Several short tools fold into the tail of a handle. Design the one catch that holds any of them open and lets go at a thumb's push of 5 to 35 N.

Datum: the 2 mm dowel on which it rocks; x to the tail, y toward the tools.
- Tool pivot at (11.5, 5.5). An open tool turns a notch toward the lock: 2.3 wide at 5.3 from the pivot, widening 6° a side, floor at 5.0. The tangs are otherwise round, radius 6.3 at most, but for a shoulder: on an open tool its face stands at x = 15.95 and reaches down to y = -2.9. Up to x = 5, shut tools lie above y = 2.3.
- The tools, each 1.8 to 8.0 mm thick, fill 8.0 mm between two 1 mm walls, 8.7 apart. The walls' edges lie at y = -1.8 and rise from x = 2 to y = -0.6 at x = 14. Round the dowel the walls' edges swell to radius 2.7.
- A torsion spring sits on the dowel, coil 4.4 across and 5.2 long. One leg pushes toward -y at x = -4.5.
- Covers end at z = ±9.55; from x = 6.8 their edge is at y = -0.2. Short of that their flanges lie at y = -2.6 to -3.8, 11.5 apart, and a bridge closes the gap up to x = -5.5.
- Stay within y = -4.1 at rest, -5 when pushed.

An open tool loads the notch with 350 N along x. With the lock lifted, it shouldn't swing on freely. Wet, gritty use. 100,000 a year.

The catch has to reach all tools at once and still be pushed from outside, so it is a T-shaped rocker. With lugs, tooth and ears in one piece, it suits metal injection moulding in 420 stainless, hardened to 50 HRC.

The tooth is 8.4 mm wide and spans every tool. Its flanks match the notch's 6° and wedge before the tip reaches the floor, which takes out the play.

Two lugs, 1.2 mm thick, carry the dowel in a 2.05 mm hole drilled in line through both. An outer tool, 1.8 mm thick, loads the tooth 3.1 mm from the middle, and the lugs sit at 3.6, so the nearer one takes 350 x 6.7 / 7.2 = 326 N. It bears 326 / (2 x 1.2) = 136 MPa, little for steel of 50 HRC. The 6 mm between them takes the coil.

The stem is 1.2 mm thick and lies over the walls' edges. Hollows of radius 2.8 on its inside let the swollen edges turn with 0.1 mm of play.

The ears are 22.3 mm across, 1.6 beyond each cover, for the thumb. A small lip at the tail end stops a tool that overruns while the lock is lifted.

The part in FreeCAD (millimetres):

```python
"""Lock. The origin is the dowel's axis. The stem is drawn level; wedged in a notch, the lock stands turned by LOCK_DROP degrees, ears toward the tools."""

from math import cos, radians, sin, tan
import FreeCAD as App
import Part
from FreeCAD import Vector


def turned(point, angle, about=(0, 0)):
    x, y, a = point[0] - about[0], point[1] - about[1], radians(angle)
    return about[0] + x * cos(a) - y * sin(a), about[1] + x * sin(a) + y * cos(a)


def flipped(corners):
    return [(x, -y) for x, y in corners]


X, Y, Z = Vector(1, 0, 0), Vector(0, 1, 0), Vector(0, 0, 1)
JAW_T = 8
WASHER_T = 0.3
LINER_T = 1
BLADE_T = 2.4
COVER_T = 1.2
CHANNEL = JAW_T / 2 + WASHER_T + 0.05  # room to slide the washers in
TROUGH = CHANNEL + LINER_T
BLADE_Z = TROUGH + WASHER_T
COVER_Z = BLADE_Z + BLADE_T + WASHER_T
FACE = COVER_Z + COVER_T
HEAD_H = 1.6
DOWEL_HOLE = 2.05
ROCKER = (82.5, -5.5)
LOBE_R = 2.7
LOBE_PLAY = 0.1
SPAN = 94
LOCK_T = 1.2
LOCK_IN = -2.2
LOCK_DROP = 5
STEM_FROM, STEM_W, EARS_FROM, EARS_TO, EARS_W = -5, 10.2, 7.3, 15.7, 2 * (FACE + HEAD_H)
LUG_R = 1.9
LUG_T = 1.2
TOOTH_W = 2 * CHANNEL - 0.3
TOOTH_TIP, TOOTH_HALF, TOOTH_TAPER = 5.3, 1.15, 6  # tooth and notch have the same flanks, and wedge before the tooth bottoms
flank = lambda side, depth: (side * (TOOTH_HALF + (depth - TOOTH_TIP) * tan(radians(TOOTH_TAPER))), -depth)  # a point of the notch's wall, so far from the tail pivot
TOOTH = [turned((SPAN - ROCKER[0] + x, y - ROCKER[1]), -LOCK_DROP) for x, y in (flank(-1, 7), flank(1, 7), flank(1, TOOTH_TIP), flank(-1, TOOTH_TIP))]
LOCK_LIP = [(EARS_TO - 1.2, LOCK_IN), (EARS_TO, LOCK_IN), (EARS_TO, LOCK_IN + 0.6), (EARS_TO - 0.7, LOCK_IN + 0.6)]  # open tools stop against it


def prism(points, travel):
    return Part.Face(Part.makePolygon(points + points[:1])).extrude(travel)


def edges_along(shape, axis, side, at):
    """The straight edges parallel to axis that lie at the given distance toward side."""
    return [
        e for e in shape.Edges
        if abs(e.tangentAt(e.FirstParameter).dot(axis)) > 0.999 and abs(e.CenterOfMass.dot(side) - at) < 0.01
    ]


def lobe_room():
    """The hollows in which the lobes of the liner's walls turn."""
    room = Part.makeCylinder(LOBE_R + LOBE_PLAY, STEM_W / 2, Vector(0, 0, TOOTH_W / 2))
    return [room, room.mirror(Vector(0, 0, 0), Z)]


def lock_blank():
    """The T-shaped rocker, about its dowel."""
    stem = Part.makeBox(EARS_FROM - STEM_FROM, LOCK_T, STEM_W, Vector(STEM_FROM, LOCK_IN - LOCK_T, -STEM_W / 2))
    stem = stem.makeFillet(0.6, edges_along(stem, Y, X, STEM_FROM))
    for room in lobe_room():
        stem = stem.cut(room)
    ear = [(LOCK_IN - LOCK_T, EARS_W / 2), (LOCK_IN + 0.4, EARS_W / 2), (LOCK_IN + 0.4, FACE + 0.3), (LOCK_IN, FACE + 0.3)]
    ears = prism([Vector(EARS_FROM, y, z) for y, z in ear + flipped(ear)[::-1]], X * (EARS_TO - EARS_FROM))
    ears = ears.makeFillet(0.3, edges_along(ears, X, Y, LOCK_IN))
    ears = ears.makeFillet(1.5, edges_along(ears, X, Y, LOCK_IN - LOCK_T))
    teeth = [prism([Vector(x, y, -TOOTH_W / 2) for x, y in corners], Z * TOOTH_W) for corners in (TOOTH, LOCK_LIP)]
    lug = prism(
        [
            Vector(x, y, TOOTH_W / 2 - LUG_T)
            for x, y in [(-LUG_R - 0.3, LOCK_IN), (LUG_R + 0.3, LOCK_IN), (LUG_R - 0.1, LUG_R), (0.1 - LUG_R, LUG_R)]
        ],
        Z * LUG_T,
    )
    lug = lug.makeFillet(1.8, edges_along(lug, Z, Y, LUG_R))
    return stem.multiFuse([ears] + teeth + [lug, lug.mirror(Vector(0, 0, 0), Z)]).removeSplitter()


dowel = Part.makeCylinder(DOWEL_HOLE / 2, 2 * TOOTH_W, Vector(0, 0, -TOOTH_W))

result = lock_blank().cut(dowel)
Part.show(result)
```
